This part roofs the nose of a quadcopter and ties the camera's mounting to the rest of the body. From the aircraft's centre, with the nose toward -y, it lies on posts at (±16, -68.5) and on the front end of a 2 mm top plate, which begins at y -38.5 and has posts under it at (±10.5, -34), all for M3 screws; it also locates two upright plates by tabs 5 mm long and 2 mm thick at (±10.5, -68), and clamps their shoulders. The camera pivots at y -74.5, 10.1 mm below the deck, with a lens 14 mm across that reaches 12 mm forward and must tilt from level to 40 degrees up. A battery lies behind it, from y -30 on, and 20,000 are needed a year.

At 40 degrees the top of the lens barrel crosses the deck's level at about y -76, so a deck that shields the camera's sides has to be open in the middle. I give it a notch 15 mm wide that runs back to y -68.5, with a rounded end. The two horns beside it reach y -77.4 and carry the slots for the upright plates, 5.7 x 2.2 mm.

The rear edge stops at y -30.5, in front of the battery. That gives an 8 mm lap on the top plate, enough for the rear screws to clamp both plates to their posts. All four holes are countersunk, so nothing stands up to catch a strap or branch.

It is blanked from 2 mm 7075-T6 and black anodised. The sheet is stiff enough to press the upright plates' shoulders down between the screws. Triangular windows and six short slots take out weight.

CAD program (CadQuery, mm):

```python
"""Nose deck."""

import cadquery as cq

SIDES = (1, -1)
DECK_T = 2
SINK_HOLE, SINK_D = 3.4, 6  # for a DIN 7991 M3 screw
FRONT_POST = (16, -68.5)
MID_POST = (10.5, 34)
WINDOW_R = 0.8
DECK_EDGE = [(7.5, -68.5, 7), (7.5, -77.5, 1), (13.5, -77, 4), (20.3, -72.5, 6), (20.3, -65, 5), (15.5, -61.5, 3), (15, -42, 5), (16.5, -39, 3),
             (16.5, -30.5, 4), (7, -30.5, 2), (3, -33.5, 2)]
DECK_WINDOW = [(2.5, -66.5), (8, -60.5), (3, -56)]
DECK_CENTRE_WINDOW = [(-8.5, -45), (8.5, -45), (0, -38.5)]
DECK_SLOTS = (11, -53.5, 5.5, 3.4, 2.2)  # x, middle y, pitch, length, width
CAMERA_W = 19
TAB_Y = -68
TAB_SLOT = (DECK_T + 0.2, 5.7, 0.5)


def rounded(corners, radius=0):
    """A plate, DECK_T thick, through corners (x, y) or (x, y, radius)."""
    plate = cq.Workplane("XY").polyline([c[:2] for c in corners]).close().extrude(DECK_T)
    for c in corners:
        r = c[2] if len(c) > 2 else radius
        if r:
            corner = cq.selectors.NearestToPointSelector((c[0], c[1], DECK_T / 2))
            plate = plate.edges(corner).fillet(r)
    return plate


def whole(half):
    """The corners of both halves of an outline."""
    return [*half, *[(-c[0], *c[1:]) for c in reversed(half)]]


def pair(point):
    return [(s * point[0], point[1]) for s in SIDES]


def tab_slots():
    slot_w, slot_l, slot_r = TAB_SLOT
    return (
        cq.Workplane("XY")
        .pushPoints(pair(((CAMERA_W + DECK_T) / 2, TAB_Y)))
        .rect(slot_w, slot_l)
        .extrude(DECK_T)
        .edges("|Z")
        .fillet(slot_r)
    )


x, y, pitch, length, width = DECK_SLOTS
window = rounded(DECK_WINDOW, WINDOW_R)
slots = (
    cq.Workplane("XY", origin=(0, y, 0))
    .rarray(2 * x, pitch, 2, 3)
    .slot2D(length, width)
    .extrude(DECK_T)
)

deck = (
    rounded(whole(DECK_EDGE))
    .cut(window)
    .cut(window.mirror("YZ"))
    .cut(rounded(DECK_CENTRE_WINDOW, WINDOW_R))
    .cut(slots)
    .cut(tab_slots())
)
deck = (
    deck.faces(">Z")
    .workplane(origin=(0, 0, DECK_T))
    .pushPoints([*pair(FRONT_POST), *pair((MID_POST[0], -MID_POST[1]))])
    .cskHole(SINK_HOLE, SINK_D, 90)
)

result = deck
```
